Hired welding robots get a new tool with almost every customer. This is the face those tools bolt to. Datum: tool face z = 0, the arm toward +z.

- Tool side to ISO 9409-1-50-4-M6: 31.5 mm H7 pilot bore, four M6 threads on a 50 mm circle at 45°, a 6 mm dowel hole on the same circle at 0°.
- Arm side: a reducer's output, 70 mm across, face at z = 14, with eight M5 threads on a 60 mm circle, the first at 22.5°.
- The reducer's case beside it is 90 mm across. It doesn't turn with the output, and its front is at z = 17.
- For zeroing, an 8 mm gauge pin comes in from the side at 180°, z = 8, its tip 38 mm from the axis.
- Load: 20 kg, 70 mm in front; 73 N m peak about the axis.
- Apart from the dowel, nothing may stand above the tool face.
- 300 units yearly.

Tools are changed often, so the M6 threads and the pilot wear first. That decides for steel C45 over aluminium, although the piece rides at the end of the arm. It is a turned disc, 86 mm across and 16 mm thick, just inside the reducer's case.

A 70 mm recess, 2 mm deep, centres it on the reducer's output. The 31.5 mm bore is turned on the same axis.

Eight M5 screws hold it from the tool side, their heads sunk 6 mm so that the face stays flat. At peak torque each carries 73 / (8 × 0.03) = 304 N, which the clamping friction takes. The two screw patterns interleave and leave 3.8 mm between a counterbore and its neighbouring thread or dowel hole.

The M6 holes are tapped right through, for 14 mm of thread. Opposite the dowel an 8 mm slot, 6 mm deep, takes the gauge pin. Blackening protects the steel without changing the fits.

The part in OpenSCAD (millimetres):

```openscad
// Tool flange. Levels count from the wrist's bending axis: the tool face is at z = -164, the arm toward +z.

$fn = 180;
eps = 0.01;

WRIST_LENGTH = 164;
CLEAR = 5.5;  // M5
SINK = 10;
LEAD = 0.5;  // lead-in chamfer of seats and spigots

GAUGE = 8;

// strain wave reducer size 20, 50:1
J6_OUTPUT_D = 70;
J6_CASE_FLANGE = 45;
J6_OUTPUT_SCREWS = [8, 60];  // count, circle

PLATE_UNDER = -105;
J6_FACE = PLATE_UNDER - J6_CASE_FLANGE;
FLANGE_D = 86;
FLANGE_PILOT = 31.5;
FLANGE_SCREWS = [4, 50];  // count, circle
FLANGE_SCREW_D = 6;
FLANGE_DOWEL = [25, 0];
FLANGE_DOWEL_D = 6;
FLANGE_SEAT = 6 - WRIST_LENGTH;
FLANGE_TOP = J6_FACE + 2;

// A bolt circle; its holes straddle the centre lines.
module circle_of(count, d) {
    for (k = [0 : count - 1])
        rotate([0, 0, 180 / count + 360 * k / count])
            translate([d / 2, 0, 0])
                children();
}

// A hole from the tool face up to a level.
module hole(d, level) {
    translate([0, 0, -WRIST_LENGTH - eps])
        cylinder(d = d, h = level + WRIST_LENGTH + eps);
}

// Counterbored clearance hole for a cap screw.
module sunk() {
    hole(CLEAR, J6_FACE + eps);
    hole(SINK, FLANGE_SEAT);
}

// The turned piece, with a lead-in on each end.
module tool_flange() {
    rotate_extrude()
        polygon([
            [FLANGE_D / 2 - LEAD, -WRIST_LENGTH],
            [FLANGE_D / 2, -WRIST_LENGTH + LEAD],
            [FLANGE_D / 2, FLANGE_TOP - LEAD],
            [FLANGE_D / 2 - LEAD, FLANGE_TOP],
            [J6_OUTPUT_D / 2 + LEAD, FLANGE_TOP],
            [J6_OUTPUT_D / 2, FLANGE_TOP - LEAD],
            [J6_OUTPUT_D / 2, J6_FACE],
            [FLANGE_PILOT / 2, J6_FACE],
            [FLANGE_PILOT / 2, -WRIST_LENGTH + LEAD],
            [FLANGE_PILOT / 2 + LEAD, -WRIST_LENGTH]
        ]);
}

difference() {
    tool_flange();

    // for the gauge pin
    translate([-FLANGE_D / 2 - eps, -GAUGE / 2, -4 - WRIST_LENGTH])
        cube([6 + eps, GAUGE, 24]);

    circle_of(J6_OUTPUT_SCREWS[0], J6_OUTPUT_SCREWS[1])
        sunk();

    circle_of(FLANGE_SCREWS[0], FLANGE_SCREWS[1])
        hole(FLANGE_SCREW_D, J6_FACE + eps);

    translate(FLANGE_DOWEL)
        hole(FLANGE_DOWEL_D, J6_FACE + eps);
}
```
